An arm carries the left side brush of a pavement sweeper ahead of its nose. Datum: the pivot shaft's axis and the machine's centreline.

- Pivot: shaft 16 across, free from 82 to 135 out, with plastic bushes 18 across and 8 long.
- Brush axis: vertical, 150 ahead, 168 out. Brush block 94 across, its top 100.5 below the axis.
- Geared motor: 56 across, 49 high with its socket, face down 89 below the axis; four M4 on a 42 circle; shaft 10 with a lip seal 20 across.
- Lifting pin: 10 across, 38 behind the axis, 78 to 89 out. It presses down on the arm, which must be free to drop away from it.
- Hull opening: from 26 below to 21 above the axis, inner side 80 out.
- A 16 mm sensor looks forward, 62 below the axis.
- Load: 200 N down, 200 ahead of the axis.
- Rain; cables run inside. 1,000 a year.

The arm has to be a beam, a motor housing and a cable duct at once, with a curved outside. A die-casting in A380 gives all three; bores are drilled and reamed, and the arm is powder coated.

It is a trough with 3 mm walls, open upward, so that motor and cables drop in and a separate cover closes it. Just ahead of the pivot the two side walls are 39.5 high. Alone they take 40 N m at 40,000 / 1,560 = 26 MPa.

From a level root the arm falls by 18 degrees and splays outward by 16 to a round head, 100 across, over the brush. Two lugs, 7 thick and 46 apart, hold the bushes, so the brush's offset does not twist the arm on its shaft. The inner lug ends in an open ledge under the pin: the pin can push it down, yet the arm can float up alone.

Three drain holes lie outside the motor, in the head's floor.

The model, in CadQuery:

```python
"""Left arm, drawn in the machine's own frame: x runs to the rear, z up from the ground, and the left side is at -y.

The centreline is y = 0; the pivot shaft's axis lies at x = -274, z = 167.
"""

from math import cos, radians, sin, tan
import cadquery as cq

WALL = 3  # mouldings and castings
DRAFT = 0.6  # least mould draft, degrees
CLEAR = {3: 3.4, 4: 4.5, 5: 5.5, 6: 6.6, 8: 9}  # clearance holes by screw size
FOOT_Z = 188
CHIN_X = -110
BRUSH_X, BRUSH_Y = -424, 168
HEAD_R = 50
HEAD_Z = 67
SPLAY, FALL = 16, 18
ARM_TOP, ARM_LOW, ARM_TOP_0, ARM_LOW_0 = 182.5, 143, 145, 95.5  # level part; heights over the brush axis
HEAD_BLEND = 8  # between the head and the arm's underside
LIFT_X = -274
LIFT_Z = 167
LIFT_ARM = 38
PIN_X = LIFT_X + LIFT_ARM  # the lift's pin bears on a ledge of each arm, which is free to drop away from it
LIFT_D = 16
LIFT_BUSH = 18
PIN_END_D = 10
HEAD_EYE_Z, HEAD_EYE_D, HEAD_EYE_SINK, HEAD_DRAIN_R = 105, 16, 1.5, 37
ARM_END_X, ARM_END_TURN, TAIL_X, TAIL_FALL = -192, 9.5, -222, 6  # inside the hull the arm's top falls away, and its end follows the wall
ARM_INNER_Y, ARM_WEB_Y, LUG_T = 82, 128, 7
ARM_LEAD_Y = 108
HEAD_FLOOR, BRUSH_SCREW_R, ARM_COVER_T = 75, 21, 2.5
ARM_WELLS = [(-39, -10), (117, 0)]  # cover screws, along and across the arm


def slope(angle):
    return tan(radians(angle))


def ring_of(r, count, start=0, at=(0, 0)):
    return [(at[0] + r * cos(radians(start + 360 * k / count)), at[1] + r * sin(radians(start + 360 * k / count))) for k in range(count)]


def bore(d, a, b, spots):
    """An upright round from a to b at each spot."""
    return cq.Workplane("XY", origin=(0, 0, a)).pushPoints(spots).circle(d / 2).extrude(b - a)


def boss(d, root, tip, spots, draft=DRAFT):
    """A drafted round that is d across at its tip."""
    height = abs(tip - root)
    way = cq.Vector(0, 0, 1 if tip > root else -1)
    cone = cq.Solid.makeCone(d / 2 + height * slope(draft), d / 2, height, cq.Vector(0, 0, 0), way)
    return cq.Workplane("XY", origin=(0, 0, root)).pushPoints(spots).eachpoint(lambda loc: cone.moved(loc), True)


def pad(u0, u1, v0, v1, root, tip, r=0, draft=DRAFT):
    """A drafted rib, pad or pocket that has these sizes at its tip."""

    def section(grow):
        sketch = cq.Sketch().rect(abs(u1 - u0) + 2 * grow, abs(v1 - v0) + 2 * grow)
        return sketch.vertices().fillet(r + grow) if r else sketch

    return (
        cq.Workplane("XY", origin=((u0 + u1) / 2, (v0 + v1) / 2, root))
        .placeSketch(section(abs(tip - root) * slope(draft)), section(0).moved(cq.Location(cq.Vector(0, 0, tip - root))))
        .loft(ruled=True)
    )


ARM_REACH = 300


def place_arm(body):
    """From the left arm's own frame: x along it from the brush axis to the root."""
    return body.rotate((0, 0, 0), (0, 0, 1), SPLAY).translate((BRUSH_X, -BRUSH_Y, 0))


def on_arm(s, t=0):
    turn = radians(SPLAY)
    return (BRUSH_X + s * cos(turn) - t * sin(turn), -BRUSH_Y + s * sin(turn) + t * cos(turn))


def arm_top(s):
    return min(ARM_TOP_0 + s * slope(FALL), ARM_TOP)


def arm_ridge(level, start, drop, far):
    """All between the arm's top or underside, lowered by drop, and the height far."""
    start -= drop / cos(radians(FALL))
    level -= drop
    corner = (level - start) / slope(FALL)
    reach = (90 - drop) * slope(FALL / 2)
    return (
        cq.Workplane("XZ")
        .moveTo(-2 * HEAD_R, start - 2 * HEAD_R * slope(FALL))
        .lineTo(corner - reach * cos(radians(FALL)), level - reach * sin(radians(FALL)))
        .tangentArcPoint((corner + reach, level), relative=False)
        .lineTo(ARM_REACH + 9, level)
        .lineTo(ARM_REACH + 9, far)
        .lineTo(-2 * HEAD_R, far)
        .close()
        .extrude(150, both=True)
    )


def over_arm():
    """All that lies above the arm's top."""
    fall = lambda x: ARM_TOP - (x - TAIL_X) * slope(TAIL_FALL)
    tail = (
        cq.Workplane("XZ", origin=(0, -10, 0))
        .polyline([(TAIL_X - 10, fall(TAIL_X - 10)), (CHIN_X, fall(CHIN_X)), (CHIN_X, 290), (TAIL_X - 10, 290)])
        .close()
        .extrude(190)
    )
    return place_arm(arm_ridge(ARM_TOP, ARM_TOP_0, 0, 300)).union(tail)


def head_blend(r):
    """A fillet round the head, in the slope of the arm's underside."""
    fall = radians(FALL)
    sections = []
    for turn in (10, 30, 50, 70, 90):
        reach, drop = r + HEAD_BLEND * (1 - sin(radians(turn))) - 0.3, HEAD_BLEND * (1 - cos(radians(turn))) - 0.3
        sections.append(
            cq.Wire.makeEllipse(
                reach / cos(fall),
                reach,
                cq.Vector(0, 0, ARM_LOW_0 - drop),
                cq.Vector(-sin(fall), 0, cos(fall)),
                cq.Vector(-cos(fall), 0, -sin(fall)),
            )
        )
    return cq.Workplane(obj=cq.Solid.makeLoft(sections))


def arm_skin(inset=0, floor=0, draft=DRAFT):
    """The left arm with its head, open upward: inset from its sides, and floor above its underside."""
    high = FOOT_Z + 12
    r = lambda z: HEAD_R - inset + (z - ARM_TOP_0) * slope(draft)
    sides = (
        cq.Workplane("YZ")
        .polyline([(0.2 - r(HEAD_Z), HEAD_Z), (r(HEAD_Z) - 0.2, HEAD_Z), (r(high) - 0.2, high), (0.2 - r(high), high)])
        .close()
        .extrude(ARM_REACH)
    )
    own = sides.cut(arm_ridge(ARM_LOW, ARM_LOW_0, -floor, 0))
    if not floor:
        own = own.union(head_blend(r(ARM_LOW_0)).intersect(sides))
    low = HEAD_FLOOR + floor if floor else HEAD_Z
    head = cq.Solid.makeCone(r(low), r(high), high - low, cq.Vector(0, 0, low), cq.Vector(0, 0, 1))
    own = own.union(cq.Workplane(obj=head))

    flat = lambda z: -ARM_INNER_Y - inset + (z - LIFT_Z) * slope(draft)
    inner = (
        cq.Workplane("YZ", origin=(LIFT_X - 60, 0, 0))
        .polyline([(flat(0), 0), (0, 0), (0, 250), (flat(250), 250)])
        .close()
        .extrude(60 - LIFT_X)
    )
    end = lambda z: (z - ARM_LOW) * slope(draft) - inset
    beyond = (
        cq.Workplane("XZ", origin=(0, 50, 0))
        .polyline([(end(0), 0), (200, 0), (200, 250), (end(250), 250)])
        .close()
        .extrude(200)
        .rotate((0, 0, 0), (0, 0, 1), ARM_END_TURN)
        .translate((ARM_END_X, -ARM_INNER_Y, 0))
    )
    return place_arm(own).cut(inner).cut(beyond)


def well_top(s):
    """Where a cover's boss stands on the arm's screw well."""
    return round(arm_top(s)) - 19


BRUSH_AT = (BRUSH_X, -BRUSH_Y)
HEAD_EYE_X = BRUSH_X - HEAD_R + (ARM_TOP_0 - HEAD_EYE_Z) * slope(DRAFT)


def arm_notch():
    # the cables' way out, and the room over the ledge
    way_out = pad(ARM_END_X - 6, ARM_END_X + 14, -ARM_LEAD_Y - 7, -ARM_LEAD_Y + 7, FOOT_Z + 5, ARM_LOW + 5, draft=2)
    ledge = pad(PIN_X - 7, PIN_X + 7, -ARM_INNER_Y + 3, -ARM_INNER_Y - LUG_T - 3, FOOT_Z + 5, LIFT_Z - PIN_END_D / 2, draft=6)
    return way_out.union(ledge)


def arm_casting():
    """The left arm as it leaves the die."""
    # joins the first well to the wall
    s, t = ARM_WELLS[0]
    tie = pad(-HEAD_R, s, t - 6.4, t + 6.4, HEAD_Z, well_top(s) - 0.5, draft=1.2)

    room = arm_skin(WALL, WALL, 1)
    for s, t in ARM_WELLS:
        room = room.cut(boss(13.5, HEAD_Z, well_top(s), [on_arm(s, t)], draft=1.2))
    room = room.cut(place_arm(tie))
    for y, end in ((ARM_INNER_Y, PIN_X + 13), (ARM_WEB_Y, LIFT_X + LIFT_D)):
        # lugs; the cover lies on them
        room = room.cut(pad(LIFT_X - LIFT_D, end, -y - 0.6, -y - LUG_T + 0.6, ARM_LOW, ARM_TOP - ARM_COVER_T, 1, draft=1.6))

    arm = (
        arm_skin()
        .cut(boss(2 * HEAD_R - 8, HEAD_Z - 1, HEAD_FLOOR, [BRUSH_AT], draft=4))
        .union(boss(26, HEAD_FLOOR + 1, HEAD_FLOOR - 4, [BRUSH_AT], draft=4))
        .cut(room)
        .cut(over_arm())
        .cut(arm_notch())
    )
    for s, t in ARM_WELLS:
        arm = arm.cut(boss(8.5, HEAD_Z - 1, well_top(s) - WALL, [on_arm(s, t)], draft=1.2))
        arm = arm.cut(bore(4, well_top(s) - WALL - 1, well_top(s) + 1, [on_arm(s, t)]))
    arm = arm.cut(bore(CLEAR[4], HEAD_Z, HEAD_FLOOR + WALL + 1, ring_of(BRUSH_SCREW_R, 4, SPLAY + 45, BRUSH_AT)))
    # rain leaves by these
    return arm.cut(boss(5, HEAD_FLOOR - 1, HEAD_FLOOR + WALL + 1, ring_of(HEAD_DRAIN_R, 3, SPLAY, BRUSH_AT), draft=2))


def make_left_arm():
    bush = (
        cq.Workplane("XZ", origin=(LIFT_X, -ARM_INNER_Y + 2, LIFT_Z))
        .circle(LIFT_BUSH / 2)
        .extrude(ARM_WEB_Y - ARM_INNER_Y + LUG_T + 4)
    )
    # for the head's sensor
    eye = cq.Workplane("YZ", origin=(BRUSH_X - HEAD_R, -BRUSH_Y, HEAD_EYE_Z)).circle(HEAD_EYE_D / 2).extrude(6)
    sink = cq.Solid.makeCone(
        HEAD_EYE_D / 2 + HEAD_EYE_SINK + 1,
        HEAD_EYE_D / 2,
        HEAD_EYE_SINK + 1,
        cq.Vector(HEAD_EYE_X - 1, -BRUSH_Y, HEAD_EYE_Z),
        cq.Vector(1, 0, 0),
    )
    return (
        arm_casting()
        .cut(bush)
        .cut(eye)
        .cut(cq.Workplane(obj=sink))
        .cut(bore(20, HEAD_Z, HEAD_FLOOR + WALL + 1, [BRUSH_AT]))  # for the lip seal
    )


result = make_left_arm()
```
